The operator of a table saw needs something to push the last of a narrow board past the blade. It should keep the hand at least 250 mm behind the end of the board and 80 mm above its top. It must hold the board down as well as push it, with up to 100 N. If it touches the blade, the teeth must survive.

It hangs on the cabinet front, on a peg with a 6 mm shank and a 12 mm head, 12 mm of shank being free. The peg is 513 mm above the floor, and the stick must hang clear of the floor. One goes with each machine, 300 a year.

Holding down and pushing need two faces, so the tip has a notch. A sole of about 30 mm lies on the board, and a lip 12 mm deep hooks behind its end. From there the stick rises to a curved handle about 310 mm behind the lip and 140 mm above the sole.

I cut it from 10 mm ABS sheet on a router. A blade cuts ABS without harm to its teeth, and 10 mm fits the 12 mm of free peg. Even with 100 N square across the handle, bending stays below 10 MPa. A router cannot cut a sharp inner corner, so the notch's has a 2 mm radius, from a 4 mm cutter. That radius takes up 2.45 mm of the sole, but the lip leans 2.52 mm forward over its depth, so the square end of a board still seats.

The stick is about 420 mm long, so it hangs clear of the floor. A 16 mm hole at the handle end passes over the peg's head. Six more holes run down the body. The corners at the handle have 20 mm radii for the hand.

CAD program (OpenSCAD, mm):

```openscad
// Push stick.

$fn = 96;

thickness = 10;
arc_step = 1;  // degrees per facet of the rounded corners
eps = 0.01;

// x, y and corner radius
corners = [
    [10, 30, 20],
    [50, -60, 80],
    [12, -262, 200],
    [22, -345, 80],
    [2, -404, 14],
    [-22, -396, 10],
    [-33, -360, 2],  // the notch's inner corner, for a 4 mm cutter
    [-44, -366, 0],
    [-38, -270, 200],
    [5, -72, 50],
    [-28, 18, 20],
];

// x, y and diameter
holes = [
    [0, -5, 16],
    [19, -109, 10],
    [10, -152, 10],
    [1, -195, 10],
    [-14, -291, 10],
    [-10, -322, 14],
    [-7, -354, 22],
];

function xy(c) = [c[0], c[1]];
function unit(v) = v / norm(v);

// Arc of radius r at corner p, tangent to the sides towards a and b
function corner_arc(a, p, b, r) =
    let (
        u = unit(a - p),
        v = unit(b - p),
        half = acos(u * v) / 2,
        centre = p + unit(u + v) * r / sin(half),
        start = p + u * r / tan(half) - centre,
        start_angle = atan2(start[1], start[0]),
        turn = sign(u[1] * v[0] - u[0] * v[1]),
        sweep = turn * (180 - 2 * half),
        steps = ceil(abs(sweep) / arc_step)
    )
    [for (i = [0 : steps])
        let (angle = start_angle + sweep * i / steps)
        centre + r * [cos(angle), sin(angle)]];

function rounded(corners) =
    let (n = len(corners))
    [for (i = [0 : n - 1])
        let (
            p = xy(corners[i]),
            r = corners[i][2],
            a = xy(corners[(i + n - 1) % n]),
            b = xy(corners[(i + 1) % n])
        )
        each (r > 0 ? corner_arc(a, p, b, r) : [p])];

module outline() {
    polygon(rounded(corners));
}

difference() {
    linear_extrude(thickness)
        outline();

    for (h = holes)
        translate([h[0], h[1], -eps])
            cylinder(d = h[2], h = thickness + 2 * eps);
}
```
